The left wall of a 110 kg combat robot joins two 10 mm hull plates, whose inner faces are 140 mm apart, and carries both left axles. Measured back from the front axle and up from the lower plate's inner face, the front axle's 30 mm stem is at 0 / 90, with four M8 screws on a 62 mm circle; the rear bearing housing, 72 mm across, is at 250 / 90, with four M6 screws on an 86 mm circle, turned 45°. Each plate has a 92.6 × 16.6 mm slot starting 47.7 mm back and lying 13.7 to 30.3 mm in from its edge, an open notch 116.6 long and 30.3 deep starting 188.7 mm back, and 13 mm holes at 25, 163 and 319 mm, 15 mm in from the edge. A landing puts 10 kN upward on either wheel, 56 mm outside the plates' edge; one wall is needed a year.

A landing tries to roll the wall over: 10 kN × 71 mm to its mid-plane is 710 N·m, which the two plates hold as a pair of 5 kN forces 140 mm apart. I make the wall 30 mm thick, in 7075, so that an M12 thread in its edge keeps 9 mm of metal on each side and the axle seats are long.

Tabs fill the plates' slots and notches with 0.3 mm play and back up the bolts in shear. The front tab is only 16 mm thick, because the plate runs on outside its slot. Three M12 threads, 26 mm deep, enter each edge.

The blank is plasma cut and milled all over. Pockets 27 mm deep, cut from both faces, leave a 3 mm skin and save about 1.6 kg. Solid metal stays round the axles and threads. The front end is rounded to 65 mm radius.

The part in CadQuery (millimetres):

```python
"""Left side wall. x runs back, y up, and z outward from the inner face.

The front axle is at x = 155, and the lower plate's inner face at y = 30.
Names with Y and Z follow the robot's own axes: its y runs back, and its z up.
"""

import math
import cadquery as cq

PITCH = {3: 0.5, 4: 0.7, 5: 0.8, 6: 1, 8: 1.25, 10: 1.5, 12: 1.75, 16: 2}  # ISO metric coarse
TAP_DRILL = {3: 2.5, 4: 3.3, 5: 4.2, 6: 5, 8: 6.8, 10: 8.5, 12: 10.2, 16: 14}
CLEAR = {3: 3.4, 4: 4.5, 5: 5.5, 6: 6.6, 8: 9, 10: 11, 12: 13, 16: 17}
EDGE = 0.6  # lead-ins of the two axle bores


def polar(r, angle, centre=(0, 0)):
    return (centre[0] + r * math.cos(math.radians(angle)), centre[1] + r * math.sin(math.radians(angle)))


def direction(start, end):
    return math.degrees(math.atan2(end[1] - start[1], end[0] - start[0]))


def ring_of(pcd, count, start=0):
    return [polar(pcd / 2, start + 360 * k / count) for k in range(count)]


PLATE_T = 10
BOTTOM_Z, TOP_Z = 20, 180
FLOOR_Z, ROOF_Z = BOTTOM_Z + PLATE_T, TOP_Z - PLATE_T
POCKET_R = 9
WALL_T = 30
WALL_NOSE_Y, WALL_NOSE_R, WALL_BROW_Y, WALL_END_Y = 151, 65, 165, 488
FRONT_TAB = (203, 295)
FRONT_TAB_T = 16
REAR_TAB = (344, 460)
STUD_Y = (180, 318, 474)
STUD_DEPTH = 26
WALL_POCKET_DEPTH = 27
WALL_OUTER_POCKETS = [(194, 258, 40, 160), (122, 166, 44, 76)]  # y0, y1, z0, z1
WALL_INNER_POCKETS = [(266, 305, 40, 160), (331, 358, 40, 160), (280, 345, 68, 132), (366, 460, 40, 74)]
B6006 = (30, 55, 13)
TYRE_D = 240
AXLE_Z, FRONT_Y, WHEELBASE = TYRE_D / 2, 155, 250
REAR_AXLE_Y = FRONT_Y + WHEELBASE
AXLE_SCREWS = ring_of(62, 4)
HOUSING_D = 72
HOUSING_SCREWS = ring_of(86, 4, 45)


def core_depth(d, depth):
    return depth + 1.75 * PITCH[d]


def tapped(body, points, d, depth, face):
    """Blind threads, and the drilled holes below them."""
    body = body.copyWorkplane(cq.Workplane(face)).pushPoints(points).hole(d, depth)
    return body.pushPoints(points).hole(TAP_DRILL[d], core_depth(d, depth))


def pocket(x0, x1, y0, y1, z):
    return (
        cq.Workplane("XY")
        .box(x1 - x0, y1 - y0, WALL_POCKET_DEPTH, centered=False)
        .edges("|Z")
        .fillet(POCKET_R)
        .translate((x0, y0, z))
    )


def side_wall_outline():
    """Seen from the left: x is the robot's y, and y its z."""
    centre = (WALL_NOSE_Y, FLOOR_Z + WALL_NOSE_R)
    brow = (WALL_BROW_Y, ROOF_Z)
    tangent = direction(centre, brow) + math.degrees(math.acos(WALL_NOSE_R / math.dist(centre, brow)))
    return (
        cq.Workplane("XY")
        .moveTo(*polar(WALL_NOSE_R, tangent, centre))
        .threePointArc(polar(WALL_NOSE_R, (tangent + 270) / 2, centre), (WALL_NOSE_Y, FLOOR_Z))
        .lineTo(WALL_END_Y, FLOOR_Z)
        .lineTo(WALL_END_Y, ROOF_Z)
        .lineTo(*brow)
        .close()
    )


wall = side_wall_outline().extrude(WALL_T)
for (start, end), thickness in ((FRONT_TAB, FRONT_TAB_T), (REAR_TAB, WALL_T)):
    tab = cq.Workplane("XY").box(end - start, TOP_Z - BOTTOM_Z, thickness, centered=False)
    wall = wall.union(tab.translate((start, BOTTOM_Z, 0)))

for box in WALL_INNER_POCKETS:
    wall = wall.cut(pocket(*box, 0))
for box in WALL_OUTER_POCKETS:
    wall = wall.cut(pocket(*box, WALL_T - WALL_POCKET_DEPTH))

for y, bore, screws, thread in ((FRONT_Y, B6006[0], AXLE_SCREWS, 8), (REAR_AXLE_Y, HOUSING_D, HOUSING_SCREWS, 6)):
    wall = (
        wall.copyWorkplane(cq.Workplane("XY", origin=(y, AXLE_Z, WALL_T)))
        .pushPoints([(0, 0)])
        .cskHole(bore, bore + 2 * EDGE, 90)  # H7
        .pushPoints(screws)
        .hole(CLEAR[thread])
    )

for z, out in ((FLOOR_Z, -1), (ROOF_Z, 1)):
    face = cq.Plane(origin=(0, z, WALL_T / 2), xDir=(1, 0, 0), normal=(0, out, 0))
    wall = tapped(wall, [(y, 0) for y in STUD_Y], 12, STUD_DEPTH, face)

result = wall
```
